- Carries and turns a welding table. Heights are measured down from the table's underside.
- Table: 36 mm centring hole, 9 mm long and open above, and four M6 screws on a 60 mm circle.
- Gear: 44 mm bore, 34 mm long, lower face at 42 mm, with a 12 x 8 x 25 mm key.
- Bearings: 35 mm bore, 14 mm wide, from 44 to 58 mm and from 94 to 108 mm. A spacer lies between them, and an M35 x 1.5 locknut, 9 mm high, follows.
- Purge gas needs a clear 20 mm passage along the axis.
- Loads: 20 N m of torque between gear and table; 38 N m of bending at the upper bearing.
- Up to 12 rpm, both ways.
- Output: 1,000 a year.

Gear, bearings and nut all go on from below, so the diameters step down from the table: a 76 mm flange, a 44 mm gear seat, then 35 mm for bearings and thread. I turn it from C45, with seats, thread and bore in one chucking so that they run true.

The flange is 8 mm thick, the gear's stop and full thread for the M6 screws. A spigot of 35.95 mm, 8.5 mm high, centres the table and ends 0.5 mm inside its hole. The end of the gear seat is the shoulder against which the locknut clamps bearings and spacer.

The bore is 25 mm. Under the keyseat that leaves 4.5 mm of wall. At the upper bearing the 35/25 mm section sees 38,000 / 3,110 = 12 MPa, so the passage costs little strength. The key's side carries 20 / 0.022 = 909 N, about 23 MPa.

The model, in OpenSCAD:

```openscad
// Spindle. z points up, and the table's underside lies at z = 83.

$fn = 96;
eps = 0.01;

BREAK = 0.5;  // chamfer on turned edges
RUN = 0.05;  // play of a pilot or a light journal
HEAD_TOP = 33;
SPINDLE_D = 35;
BEARING_W = 14;
BEARING_SPAN = 50;
HOUSING_TOP = HEAD_TOP + 6;
UPPER_BEARING = HOUSING_TOP - BEARING_W;
LOWER_BEARING = UPPER_BEARING - BEARING_SPAN;
TABLE_T = 12;
TABLE_TOP = 95;
THROUGH_HOLE = 25;
TABLE_UNDER = TABLE_TOP - TABLE_T;
REGISTER_H = 3;
SPIGOT = 36;
SPIGOT_H = TABLE_T - REGISTER_H;
TABLE_SCREW_R = 30;
GEAR_SEAT = 44;
FLANGE_UNDER = TABLE_UNDER - 8;
LOCKNUT_H = 9;
SPINDLE_END = LOWER_BEARING - LOCKNUT_H - 2;
// [diameter, start, end]
SPINDLE = [
    [SPINDLE_D, SPINDLE_END, LOWER_BEARING - 2],
    [SPINDLE_D - 2.4, LOWER_BEARING - 2, LOWER_BEARING + 1],
    [SPINDLE_D + 0.01, LOWER_BEARING + 1, HOUSING_TOP],
    [GEAR_SEAT - 0.08, HOUSING_TOP, FLANGE_UNDER],
    [76, FLANGE_UNDER, TABLE_UNDER],
    [SPIGOT - RUN, TABLE_UNDER, TABLE_UNDER + SPIGOT_H - 0.5],
];
SPINDLE_BORE = [[THROUGH_HOLE, SPINDLE_END, SPINDLE[len(SPINDLE) - 1][2]]];
GEAR_KEY = [12, 8, 25, 5];  // width, height, length, depth in the shaft
GEAR_KEY_Z = 59;

// Whether step k stands proud of its neighbour j, or has none.
function proud(steps, k, j, out) =
    j < 0 || j >= len(steps) || out * (steps[k][0] - steps[j][0]) > 2 * BREAK;

// [radius, z] along the steps of a shaft or a bore, with every outer edge chamfered.
function contour(steps, inside = false) =
    let (out = inside ? -1 : 1)
    [for (k = [0 : len(steps) - 1])
        let (r = steps[k][0] / 2, start = steps[k][1], end = steps[k][2])
        each concat(
            proud(steps, k, k - 1, out)
                ? [[r - out * BREAK, start], [r, start + BREAK]]
                : [[r, start]],
            proud(steps, k, k + 1, out)
                ? [[r, end - BREAK], [r - out * BREAK, end]]
                : [[r, end]]
        )
    ];

function reversed(points) = [for (i = [len(points) - 1 : -1 : 0]) points[i]];

// The profile that a turned piece is revolved from.
module half_section(steps, bore) {
    polygon(concat(contour(steps), reversed(contour(bore, inside = true))));
}

// The seat of a parallel key on the +x side of a shaft.
module keyseat(key, shaft_d, z) {
    wide = key[0];
    high = key[1];
    long = key[2];
    deep = key[3];
    translate([shaft_d / 2 - deep, 0, z])
        rotate([90, 0, 90])
            linear_extrude(high)
                hull()
                    for (side = [-1, 1])
                        translate([0, side * (long - wide) / 2])
                            circle(d = wide);
}

difference() {
    rotate_extrude()
        half_section(SPINDLE, SPINDLE_BORE);

    keyseat(GEAR_KEY, GEAR_SEAT, GEAR_KEY_Z);

    // table screws
    for (angle = [45 : 90 : 315])
        rotate([0, 0, angle])
            translate([TABLE_SCREW_R, 0, FLANGE_UNDER - eps])
                cylinder(d = 6, h = TABLE_UNDER - FLANGE_UNDER + 2 * eps);
}
```
